Two motor-driven shafts in a gear-shifting robot each need a bearing support at the end away from the motor.

Datum: the shaft's axis, 46 mm above a flat base plate.

- The bearing is a 10 x 26 x 8 mm ball bearing, pressed on the shaft.
- This bearing alone places the shaft along its axis.
- Two 4 mm dowels stand 5 mm out of the base, 17 mm either side of the axis. Their spacing varies by 0.07 mm each way.
- The bearing's face on the motor's side stands 6 mm from the dowels' line, toward the motor.
- The base can be drilled from below for screws.
- Radial load: up to 0.4 kN, reversing, while the shaft rocks up to 38° each way.
- Blocks must be interchangeable. 60 a year.

Two round holes on both dowels could jam, since the spacing varies. One dowel therefore gets a 4 H7 hole that places the block, and the other a slot pointing at it, with 0.5 mm of room each way. The slot only stops the block from turning.

The bearing presses into a seat 8 mm deep in a 12 mm plate. The remaining 4 mm, bored to 21 mm, is the shoulder that stops the outer ring one way; the press fit, 26 N7, holds it the other way. At its loosest, N7 leaves a ring of 25.991 mm a play of 0.002 mm, so retaining compound must go into the seat as well. Round the seat is a 4 mm wall.

The foot is 42 mm wide, against 34 mm for the column, to make room outside the dowels. Two M5 threads between them take screws from below. A load of 0.4 kN at 46 mm tips the block with 18 N m, which puts about 530 N on the further screw. Milled 6061-T6 is strong enough.

The model, in build123d:

```python
"""Pillow block. Its bearing goes in from z = 0, the side toward the motor. The shaft's axis is Z, Y points up, and the base's top lies at y = -46."""

import math
from build123d import *

PITCH = {3: 0.5, 4: 0.7, 5: 0.8, 6: 1.0, 8: 1.25, 15: 1.0, 16: 1.5}  # by thread diameter; 15 and 16 are fine threads
LEAD_IN = 0.4
PLAY = 0.05  # the slot is this much wider than its dowel
SEAT_PRESS = 0.02
DOWEL_D = 4
DOWEL_SEAT, DOWEL_FLOAT = 5.5, 0.5  # the depth of a dowel's hole or slot, and its room each way along the slot
MAIN_BEARING = (10, 26, 8, 15.1)  # 6000: bore, outside, width, inner ring
SELECTOR_AT = (-200, 242, 54)
BASE_T = 8
PILLOW_T = 12
PILLOW_R = 17
PILLOW_FOOT = 7
PILLOW_DOWEL = 17
PZ = (0, 0, 1)
NY = (0, -1, 0)
FRONT = Plane.XZ  # sketches in (x, z), extruded toward -y
CUT = Mode.SUBTRACT


def polar(length, angle, start=(0, 0)):
    return (start[0] + length * math.cos(math.radians(angle)), start[1] + length * math.sin(math.radians(angle)))


def heading(a, b):
    return math.degrees(math.atan2(b[1] - a[1], b[0] - a[0]))


BASE_TOP = BASE_T - SELECTOR_AT[2]


def face_of(arcs):
    """The face inside a ring of arcs (start, middle, end), each joined to the next by a straight."""
    edges = []
    for (start, middle, end), following in zip(arcs, arcs[1:] + arcs[:1]):
        if math.dist(start, end) > 1e-6:
            edges.append(Edge.make_three_point_arc(start, middle, end))
        if math.dist(end, following[0]) > 1e-6:
            edges.append(Edge.make_line(end, following[0]))
    face = Face(Wire(edges))
    return face if face.normal_at().Z > 0 else -face


def outline(*corners):
    """A polygon through (x, y, radius); the radius rounds that corner, and may be left off."""
    arcs = []
    for before, corner, after in zip(corners[-1:] + corners[:-1], corners, corners[1:] + corners[:1]):
        at, radius = corner[:2], sum(corner[2:])
        back, on = heading(at, before), heading(at, after)
        half = ((on - back + 180) % 360 - 180) / 2
        reach, bulge = radius / math.tan(math.radians(abs(half))), radius / math.sin(math.radians(abs(half))) - radius
        arcs.append((polar(reach, back, at), polar(bulge, back + half, at), polar(reach, on, at)))
    return face_of(arcs)


def belt(*circles):
    """What a belt encloses that runs anticlockwise round circles (x, y, radius); one of negative radius presses it inward."""
    normals = [heading(a, b) - math.degrees(math.acos((a[2] - b[2]) / math.dist(a[:2], b[:2]))) for a, b in zip(circles, circles[1:] + circles[:1])]
    arcs = []
    for (x, y, radius), arrive, leave in zip(circles, normals[-1:] + normals[:-1], normals):
        wrap = (leave - arrive) % 360 if radius > 0 else -((arrive - leave) % 360)
        arcs.append(tuple(polar(radius, arrive + wrap * part, (x, y)) for part in (0, 0.5, 1)))
    return face_of(arcs)


def turning(*points):
    """The half section (radius, z) of a round piece, to be revolved about Z."""
    return FRONT * outline(*points)


def cutter(points, way, *section):
    """Takes a round tool of this half section (radius, depth) out of the part at each point; way points out of the face."""
    tool = Solid.revolve(turning((0, 0), *((r, -depth) for r, depth in section), *([(0, -section[-1][1])] if section[-1][0] else [])), 360, Axis.Z)
    add([Plane(point, z_dir=way).location * tool for point in points], mode=CUT)


def drill(points, way, d, depth):
    cutter(points, way, (d / 2, 0), (d / 2, depth))


def ream(points, way, d, depth, through=True):
    """A seat with a lead-in at each open end: H7 for the dowel, N7 for the bearing."""
    far = [(d / 2, depth - LEAD_IN), (d / 2 + LEAD_IN, depth)] if through else [(d / 2, depth)]
    cutter(points, way, (d / 2 + LEAD_IN, 0), (d / 2, LEAD_IN), *far)


def tap(points, way, d, depth):
    """A blind thread, with the tap drill three pitches deeper."""
    core, drilled = (d - PITCH[d]) / 2, depth + 3 * PITCH[d]
    cutter(points, way, (d / 2, 0), (d / 2, depth), (core, depth), (core, drilled), (0, drilled + core * math.tan(math.radians(20))))


def dowel_seats(points, way):
    """A slot and an H7 hole for a pair of ISO 2338 dowels. The hole places the piece; the slot points at it, and only keeps the piece from turning."""
    slot, hole = points
    mouth, r = Plane(slot, x_dir=Vector(hole) - Vector(slot), z_dir=-Vector(way)), (DOWEL_D + PLAY) / 2
    ream([hole], way, DOWEL_D, DOWEL_SEAT, through=False)
    extrude(mouth * belt((-DOWEL_FLOAT, 0, r), (DOWEL_FLOAT, 0, r)), DOWEL_SEAT, mode=CUT)
    extrude(mouth * belt((-DOWEL_FLOAT, 0, r + LEAD_IN), (DOWEL_FLOAT, 0, r + LEAD_IN)), LEAD_IN, taper=45, mode=CUT)


r, foot = PILLOW_R, PILLOW_DOWEL + 4
with BuildPart() as part:
    extrude(outline((-foot, BASE_TOP), (foot, BASE_TOP), (foot, BASE_TOP + 18, 8), (r, -r, 8), (r, r, r), (-r, r, r), (-r, -r, 8), (-foot, BASE_TOP + 18, 8)), -PILLOW_T)
    ream([(0, 0, 0)], PZ, MAIN_BEARING[1] - SEAT_PRESS, MAIN_BEARING[2], through=False)
    drill([(0, 0, 0)], PZ, 21, PILLOW_T)
    tap([(k * PILLOW_FOOT, BASE_TOP, -PILLOW_T / 2) for k in (-1, 1)], NY, 5, 9.5)
    dowel_seats([(k * PILLOW_DOWEL, BASE_TOP, -PILLOW_T / 2) for k in (-1, 1)], NY)

result = part.part
```
